In a robot's wrist this part holds the gears that lead two concentric drive shafts to the tilt axis. Measured back from that axis and sideways from the middle plane, it seats a 32 × 10 mm bearing on the centre line at 134 to 144 mm, 28 × 12 mm cross-shaft bearings 18 to 30 mm out at 100.5 mm (left) and 86.5 mm (right), and 8 mm idler pins at 65 and 58 mm; 61 mm bevel wheels turn within 17 mm of the middle plane, and spur gears from 31 mm outward. It enters an 84 mm bore from behind, up to a face at 121.5 mm, and must end 52 mm short of the tilt axis; at the peak the left idler pin takes 1.84 kN across the centre line, all runs in grease, and 1,000 are needed a year. The face at 121.5 mm has two M4 threads, 37.5 mm above and below the centre line, and two 4 mm pins 38 mm from that line, 12° round from the threads: the upper one to the left, the lower one to the right.

The gears leave a slot of 14 mm on each side between bevel wheel and spur gear. Each gets a cheek 13 mm thick and 48 mm wide, tapering toward its end. The idler's 1.84 kN act 35.5 mm beyond the left cross bearing: 65 N m, or roughly 22 MPa beside that bearing's seat. Cast steel carries this easily and keeps the gear centres stiff.

Flange and two cheeks in one piece would be a lot to mill from solid, so it is investment cast with 1 mm of stock where it is machined. The flange is 16 mm thick, with an 11 mm deep pocket that clears the left bevel wheel by 2 mm. A hub behind it makes room for the main bearing.

The flange is 83.9 mm across and loose in its bore; two 4 mm pin holes locate it. It stops 0.5 mm short of the face, and shims there set the idlers' play. Screws beside each cross bearing hold it against a 1 mm shoulder.

The model, in FreeCAD:

```python
"""Gear carrier. The origin is on the tilt axis; z points forward, so the part lies at negative z, x points left and y up."""

import math
import FreeCAD as App
import Part
from FreeCAD import Vector

SLIDE = 0.01
COARSE = {3: 0.5, 4: 0.7, 5: 0.8, 6: 1, 8: 1.25, 10: 1.5, 12: 1.75, 16: 2}
DRILL_POINT = 140
WRIST_L = 125
CARRIER_D = 84
CARRIER_IN = 17
CARRIER_OUT = 30
CARRIER_BACK = -138
WRIST_PINION, WRIST_WHEEL = (1, 17), (1, 76)  # module, teeth
TILT_IDLER, TURN_IDLER = (1, 54), (1, 40)  # paired by tooth thickness, so that one pair of shims suits both
X, Z = Vector(1, 0, 0), Vector(0, 0, 1)


def ring(d, count, first, z):
    """Places evenly spaced on a circle."""
    angles = [math.radians(first + 360 * k / count) for k in range(count)]
    return [Vector(d / 2 * math.cos(a), d / 2 * math.sin(a), z) for a in angles]


def seat(d):
    """The bore that grips a bearing's outer ring (N6)."""
    return d - (0.03 if d > 100 else 0.015 if d > 30 else 0.01)


def pilot(d, depth, kind):
    """Diameter and full depth of the drill that opens a hole."""
    if kind == "tap":
        return round((d - COARSE[d]) * 20) / 20, depth + 2 * COARSE[d]
    if kind == "ream":
        return round(d - 0.2, 1), depth + 1
    return d, depth


def lead_in(d, kind):
    """The chamfer at the mouth of a seat or reamed hole."""
    return {"seat": 1 if d > 70 else 0.5, "ream": 0.3 * (d > 3)}.get(kind, 0)


def holes(places, way, d, depth, kind="drill"):
    """Cutters for holes that start at the places and run along way."""
    cutters = []
    for at in places:
        cutters.append(Part.makeCylinder(d / 2, depth, at, way))
        edge = lead_in(d, kind)
        if edge:
            cutters.append(Part.makeCone(d / 2 + edge, d / 2, edge, at, way))
        if kind not in ("seat", "recess"):
            drill_d, drill_depth = pilot(d, depth, kind)
            if drill_d < d:
                cutters.append(Part.makeCylinder(drill_d / 2, drill_depth, at, way))
            point = drill_d / 2 / math.tan(math.radians(DRILL_POINT / 2))
            cutters.append(Part.makeCone(drill_d / 2, 0, point, at + way * drill_depth, way))
    return cutters


def apart(a, b):
    return a[0] * (a[1] + b[1]) / 2


def wrist_centres(idler):
    """How far the idler and the cross shaft of one train lie behind the tilt axis."""
    first = apart(WRIST_WHEEL, idler)
    return first, first + apart(idler, WRIST_PINION)


WRIST_TRAINS = {1: wrist_centres(TILT_IDLER), -1: wrist_centres(TURN_IDLER)}
CARRIER_SCREWS, CARRIER_DOWELS = ring(75, 2, 90, CARRIER_BACK), ring(76, 2, 78, CARRIER_BACK)
CARRIER_FACE = 3 - WRIST_L
CARRIER_END, CARRIER_WELL, CARRIER_PLAY = -147, -133, 0.1
KEEPER_Y = 19  # two screws with large washers hold each cross shaft's bearing against its shoulder

CARRIER_HOLES = (holes([Vector(0, 0, CARRIER_WELL)], -Z, seat(32), 11, "seat")
                 + holes([Vector(0, 0, CARRIER_END)], Z, 27, 5, "recess")
                 + holes(CARRIER_SCREWS, Z, 4.5, 17)
                 + holes(CARRIER_DOWELS, Z, 4, 17, "ream"))
for way, (idler, cross) in WRIST_TRAINS.items():
    x = way * CARRIER_OUT
    inward = X * -way
    CARRIER_HOLES += holes([Vector(x, 0, -cross)], inward, 28 + SLIDE, 12, "seat")
    CARRIER_HOLES += holes([Vector(x, 0, -cross)], inward, 24, 14, "recess")
    CARRIER_HOLES += holes([Vector(x, -KEEPER_Y, -cross), Vector(x, KEEPER_Y, -cross)], inward, 4, 9, "tap")
    CARRIER_HOLES += holes([Vector(x, 0, -idler)], inward, 8, 14, "ream")


def gear_carrier_casting():
    plate = Part.makeCylinder((CARRIER_D - CARRIER_PLAY) / 2, CARRIER_FACE - CARRIER_BACK, Vector(0, 0, CARRIER_BACK))

    boss = Part.makeCylinder(21, CARRIER_BACK - CARRIER_END, Vector(0, 0, CARRIER_END))
    boss = boss.makeFillet(2, [e for e in boss.Edges if e.CenterOfMass.z < CARRIER_END + 0.1])

    well = Part.makeBox(2 * CARRIER_IN, 52, CARRIER_FACE - CARRIER_WELL, Vector(-CARRIER_IN, -26, CARRIER_WELL))
    well = well.makeFillet(3, [e for e in well.Edges if e.BoundBox.ZLength > 1])

    cheeks = []
    for way in (1, -1):
        x = min(way * CARRIER_IN, way * CARRIER_OUT)
        corners = [(-24, CARRIER_FACE), (24, CARRIER_FACE), (24, -78), (12, -52.5), (-12, -52.5), (-24, -78)]
        points = [Vector(x, y, z) for y, z in corners]
        cheek = Part.Face(Part.makePolygon(points + points[:1])).extrude(X * (CARRIER_OUT - CARRIER_IN))
        tips = [e for e in cheek.Edges if e.BoundBox.XLength > 1 and e.CenterOfMass.z > -53]
        cheeks.append(cheek.makeFillet(8, tips))

    return plate.fuse(boss).cut(well).multiFuse(cheeks).removeSplitter()


carrier = gear_carrier_casting()
for cutter in CARRIER_HOLES:
    carrier = carrier.cut(cutter)

result = carrier.removeSplitter()
Part.show(result)
```
